Sliding 20 mm along a fixed nozzle body, this part sets a fire monitor to flush, fog, jet or shut. From the body's front face as datum, the body is 59.6 mm in diameter for 66 mm back, with an O-ring 17 mm back and a guide ring ahead of it, both running in a 60 mm bore, and 65 mm in diameter further back. A fixed baffle ahead is 57.4 mm in diameter from 12 to 20 mm, then a slim cone, then a 45 degree seat from 60 mm diameter at 26 mm, out to 67 mm. The edge that meters the water stands at 6, 12, 20 and 26 mm for the four settings. An arm with an 82.4 mm bore and four M5 holes on a 94 mm circle, its front face 24 mm behind that edge, pushes with up to 900 N, and a guide collar with an 82.1 mm socket and four radial M4 screws, 5 mm from the socket's floor, goes on the rear end. Gritty water works at 7 bar and is tested at 16; 40 a year.

Water pressure mustn't load the actuator, so the 60 mm bore runs straight from the O-ring to the metering lip. A lip only 1 mm smaller in radius would add 0.7 × π × (30² − 29²) = 130 N at 7 bar.

Against the 57.4 mm baffle the lip leaves a ring of π × (30² − 28.7²) = 240 mm². Further forward it closes along the cone and lands on the seat. Ahead of the lip the mouth opens to 74 mm, clear of the baffle's rim.

At the rear the bore widens to 66 mm, so that it can draw back over the 65 mm part of the body.

I turn the sleeve from 6061-T6 tube and anodise it. The outside is 82 mm for collar and arm, then steps to 108 mm. The step's rear face takes the arm's push, with four M5 threads 12 mm deep. Four M4 holes hold the collar.

CAD program (CadQuery, mm):

```python
"""Nozzle sleeve, drawn 2 mm short of jet. z runs forward along its axis; the body's front face is at z = 292."""

import math
import cadquery as cq

PITCH = {3: 0.5, 4: 0.7, 5: 0.8, 6: 1.0, 8: 1.25, 10: 1.5, 12: 1.75}
LEAD_IN = 0.5
SEAL_BORE = 60
SLEEVE = (214, 327)
SHOULDER = 286
FLUSH = -12
SHUT = 8
COLLAR = (204, 224)
GUIDE_R = 32.5
ARM_PCD = 94
SLEEVE_R = (41, 54)


def polar(r, angle):
    return r * math.cos(math.radians(angle)), r * math.sin(math.radians(angle))


def circle_of(pcd, count, start=45):
    """The places of a bolt circle."""
    return [polar(pcd / 2, start + 360 * k / count) for k in range(count)]


def contour(profile):
    """The corners (radius, z) of a turned piece; a third number chamfers that corner."""
    corners = []
    for k, (r, z, *size) in enumerate(profile):
        for r1, z1, *_ in (profile[k - 1], profile[(k + 1) % len(profile)]) if size else ():
            share = size[0] / math.hypot(r1 - r, z1 - z)
            corners.append((r + (r1 - r) * share, z + (z1 - z) * share))
        corners += [] if size else [(r, z)]
    return corners


def holes(part, planes, d, depth):
    """Holes in the part at hand, each along the normal of its plane."""
    for plane in planes:
        part = part.cut(cq.Workplane(plane).circle(d / 2).extrude(depth))
    return part


def tapped(part, planes, d, depth):
    """Blind threads, drilled three pitches deeper."""
    part = holes(part, planes, d, depth)
    return holes(part, planes, round(d - PITCH[d], 1), depth + 3 * PITCH[d])


LAND_END = SLEEVE[0] + SHUT + 1
LIP = 310
LIP_R = SEAL_BORE / 2
MOUTH_R = 37
RELIEF_END = LAND_END - FLUSH + 4
NOZZLE_SLEEVE = [(GUIDE_R + 0.5, SLEEVE[0], LEAD_IN), (SLEEVE_R[0], SLEEVE[0], LEAD_IN), (SLEEVE_R[0], SHOULDER), (SLEEVE_R[1], SHOULDER, LEAD_IN), (SLEEVE_R[1], SLEEVE[1], 3),
                 (MOUTH_R, SLEEVE[1], 2), (MOUTH_R, LIP + 1), (LIP_R, LIP + 1, 1), (LIP_R, RELIEF_END + 3), (LIP_R + 1, RELIEF_END), (GUIDE_R + 0.5, RELIEF_END)]


def arm_screws():
    return [cq.Plane(origin=(x, y, SHOULDER), xDir=(1, 0, 0), normal=(0, 0, 1)) for x, y in circle_of(ARM_PCD, 4)]


def collar_screws(r):
    z = (SLEEVE[0] + COLLAR[1]) / 2
    return [cq.Plane(origin=(x, y, z), xDir=(0, 0, 1), normal=(-x, -y, 0)) for x, y in circle_of(2 * r, 4)]


def make_nozzle_sleeve():
    part = cq.Workplane("XZ").polyline(contour(NOZZLE_SLEEVE)).close().revolve(360, (0, 0, 0), (0, 1, 0))
    part = tapped(part, arm_screws(), 5, 12)
    return holes(part, collar_screws(SLEEVE_R[0]), 4, 10)


result = make_nozzle_sleeve()
```
